Please design the curved skin of a mixing trough that hangs on a loader. Datum is the rotor's axis. Paddles sweep a 300 mm radius, and their slots let them be set up to 2 mm further in to fit the skin. The gap to the skin should be 4 to 12 mm so that 19 mm stone can't wedge. End plates are welded on at 608 mm to each side.

The cutting edge goes under the floor. Its top face is 310 mm below the axis, it starts 385 mm ahead of it, and it needs 50 mm of overlap. At the rear, a top plate lies on the outside of your wall. Its inner face is on a 45 degree line touching a 310 mm circle, and it starts 75 mm up that line from the touching point. Give it at least 20 mm of overlap. Ribs will be cut to your back.

The trough carries 11 kN of wet, abrasive concrete outdoors. We need 300 a year.

The neighbours put the outer face at 310 mm and the paddles at 300 mm, so thickness and gap share 10 mm. A 5 mm plate leaves a 5 mm gap, which is only 1 mm for rolling error. A rolled skin this wide can be out by more, so the paddles are set in where needed: their 2 mm makes it 3 mm. A 6 mm plate would leave only 4 mm, the bottom of the range, with nothing for rolling error before the paddles are moved.

I use S355, which welds readily to the plates around it. One sheet makes the whole skin: a flat floor reaching 440 mm ahead of the axis, a 135 degree curve, and a straight rear wall 100 mm long. That gives 55 mm of overlap on the cutting edge and 25 mm under the top plate. No seam crosses the paddles' path.

The blank is about 1,265 x 1,216 mm and weighs some 60 kg. It is laser cut and then rolled. The radius is about 60 times the thickness, so it rolls easily.

CAD program (FreeCAD, mm):

```python
"""Shell."""

from math import cos, radians, sin

import FreeCAD as App
import Part
from FreeCAD import Vector

HALF = 608
SHELL_R = 310
SHELL_T = 5
FLOOR_Y = 440
WALL_ANGLE = 45
WALL_L = 100


def polar(r, angle):
    return Vector(r * cos(radians(angle)), r * sin(radians(angle)), 0)


def wall(along, out=0):
    """A point on the shell's sloping rear wall."""
    return polar(SHELL_R + out, WALL_ANGLE + 90) + polar(along, WALL_ANGLE)


inner_r = SHELL_R - SHELL_T
mid_angle = (WALL_ANGLE + 90 + 270) / 2

outer_bottom = Vector(0, -SHELL_R, 0)
outer_end = Vector(FLOOR_Y, -SHELL_R, 0)
inner_end = Vector(FLOOR_Y, -inner_r, 0)
inner_bottom = Vector(0, -inner_r, 0)

profile = Part.Wire([
    Part.LineSegment(wall(WALL_L), wall(0)).toShape(),
    Part.Arc(wall(0), polar(SHELL_R, mid_angle), outer_bottom).toShape(),
    Part.LineSegment(outer_bottom, outer_end).toShape(),
    Part.LineSegment(outer_end, inner_end).toShape(),
    Part.LineSegment(inner_end, inner_bottom).toShape(),
    Part.Arc(inner_bottom, polar(inner_r, mid_angle), wall(0, -SHELL_T)).toShape(),
    Part.LineSegment(wall(0, -SHELL_T), wall(WALL_L, -SHELL_T)).toShape(),
    Part.LineSegment(wall(WALL_L, -SHELL_T), wall(WALL_L)).toShape(),
])

face = Part.Face(profile)
face.translate(Vector(0, 0, -HALF))
result = face.extrude(Vector(0, 0, 2 * HALF))
Part.show(result)
```
